- Disc in a lathe chuck that moves four jaws together when a pinion turns it. z runs forward from the chuck's back.
- Turns on a 36 mm hub in a 71 mm cavity. The cavity's floor is at z = 33.5. A fixed ring, 46 mm outside, holds the disc from behind at z = 25.95.
- Two opposite bevel pinions: 9 teeth, module 1.75 at 35 mm radius, axes at z = 17, teeth from 24 to 35 mm radius. Torque 25 N m on one.
- Jaws at 90°, with teeth 6 mm apart, 2.9 mm thick and 13.45 mm long, reaching to z = 30.9. The teeth are crescents, with a radius of 18 mm on the outer face and 35 mm on the inner, so they bear near their middle. Each jaw's teeth lie 1.5 mm further out than the last one's.
- 4 kN at each jaw, shared by at least two teeth. The grip must hold when the key is out.
- Needed: 1,000 a year.

A module of 1.75 on 70 mm gives 40 teeth, so the 9-tooth pinion gains 4.4 times: 25 N m becomes 111 N m.

The front carries a spiral ridge with a lead of 6 mm, to suit the jaws. Its slope is 3° or less, so friction holds the grip. It runs for 17 arcs of 45°, a little over two turns, which puts two ridges under every jaw. The ridge is 2.9 mm wide and 3.1 mm high. Each jaw tooth presses on it near the tooth's middle, 1.8 mm above the root on average. The 2 kN spreads at 45° to about 5 mm of ridge, so the root bends to about 510 MPa. The core yields at about 600 MPa and the hardened skin far higher, and a 0.5 mm fillet eases the corner.

16MnCr5 is turned, the spiral and bevel teeth are milled, and the disc is case-hardened for wear while its core stays tough. The bore is then ground to 36.015 mm for its own hub. Inside the teeth the disc is 4.4 mm thick, and 7.5 mm over the ridge, which leaves 0.05 mm of end float between floor and ring.

CAD program (CadQuery, mm):

```python
"""Scroll."""

from math import atan, cos, pi, radians, sin, tan
import cadquery as cq

CAVITY_Z = 33.5
HUB_D = 36
PINION_Z = 17
SCROLL_D, SCROLL_BORE, SCROLL_BACK_Z = 70, HUB_D + 0.015, 26  # the bore is ground to suit its own hub
LEAD, RIDGE_W, RIDGE_H = 6, 2.9, 3.1
SPIRAL_R, SPIRAL_ARCS, ARC_ANGLE = 21.5, 17, 45  # two turns or more lie under each jaw, and both ends are blunt
ARC_STEP = LEAD * ARC_ANGLE / 360
MODULE, SCROLL_TEETH, PINION_TEETH = 1.75, 40, 9
PRESSURE = radians(31.5)  # of a 63 degree vee along the root cone
ADDENDUM, BACKLASH, ROOT_R = 0.85 * MODULE, 0.3, 0.5
HEEL_R, TOE_R = MODULE * SCROLL_TEETH / 2, 24
CONE = atan(PINION_TEETH / SCROLL_TEETH)
CONE_L = HEEL_R / cos(CONE)
TIP_ANGLE = atan(ADDENDUM / CONE_L)
GAP_DEPTH = (pi * MODULE / 2 + BACKLASH) / 2 / tan(PRESSURE)  # from the pitch cone to where the flanks would meet
GAP_ANGLE = CONE + atan(GAP_DEPTH / CONE_L)


def polar(r, angle):
    return cq.Vector(r * cos(radians(angle)), r * sin(radians(angle)))


def spiral_arc(n, offset=0):
    """Start, middle and end of arc n of the spiral, an offset outside the middle of its ridge."""
    centre = polar(ARC_STEP / 2 / sin(radians(ARC_ANGLE / 2)), n * ARC_ANGLE + 90)
    r = SPIRAL_R + n * ARC_STEP + offset
    return [centre + polar(r, (n + part) * ARC_ANGLE) for part in (-0.5, 0, 0.5)]


GAP_PLANE = cq.Plane(origin=(0, 0, PINION_Z), xDir=(0, -1, 0), normal=(cos(GAP_ANGLE), 0, sin(GAP_ANGLE)))
CROWN = [(r, PINION_Z + r * tan(CONE - TIP_ANGLE)) for r in (TOE_R, SCROLL_D / 2)]

vee = (
    cq.Sketch()
    .polygon([(0, 0), (5 * tan(PRESSURE), 5), (-5 * tan(PRESSURE), 5), (0, 0)])
    .vertices("<Y")
    .fillet(ROOT_R)
)
gap_start = TOE_R - 2  # along the root, just inside the toe
gap = (
    cq.Workplane(GAP_PLANE)
    .workplane(offset=gap_start)
    .placeSketch(vee)
    .extrude(CONE_L + 2 - gap_start)
)
gaps = (
    cq.Workplane("XY")
    .polarArray(0, 0, 360, SCROLL_TEETH)
    .eachpoint(lambda loc: gap.val().moved(loc))
)

floor = CAVITY_Z - RIDGE_H
inner, outer = ([spiral_arc(n, side * RIDGE_W / 2) for n in range(SPIRAL_ARCS)] for side in (-1, 1))
ridge = cq.Workplane("XY", origin=(0, 0, floor)).moveTo(inner[0][0].x, inner[0][0].y)
for start, middle, end in inner:
    ridge = ridge.threePointArc((middle.x, middle.y), (end.x, end.y))
ridge = ridge.lineTo(outer[-1][2].x, outer[-1][2].y)
for start, middle, end in reversed(outer):
    ridge = ridge.threePointArc((middle.x, middle.y), (start.x, start.y))
ridge = ridge.close().extrude(RIDGE_H)

section = (
    cq.Workplane("XZ")
    .polyline([
        (SCROLL_BORE / 2, CAVITY_Z),
        (SCROLL_BORE / 2, SCROLL_BACK_Z),
        (TOE_R, SCROLL_BACK_Z),
        *CROWN,
        (SCROLL_D / 2, CAVITY_Z),
    ])
    .close()
    .revolve(360, (0, 0), (0, 1))
)

# the foot of the ridge lies well inside the rim of the blank
reach = SCROLL_D / 2 + LEAD / 2
scroll = (
    cq.Workplane("XY")
    .circle(SCROLL_D / 2 + LEAD)
    .extrude(floor)
    .union(ridge)
    .edges(cq.selectors.BoxSelector((-reach, -reach, floor - 1), (reach, reach, floor + 1), boundingbox=True))
    .fillet(ROOT_R)
    .intersect(section)
    .cut(gaps)
)

result = scroll
```
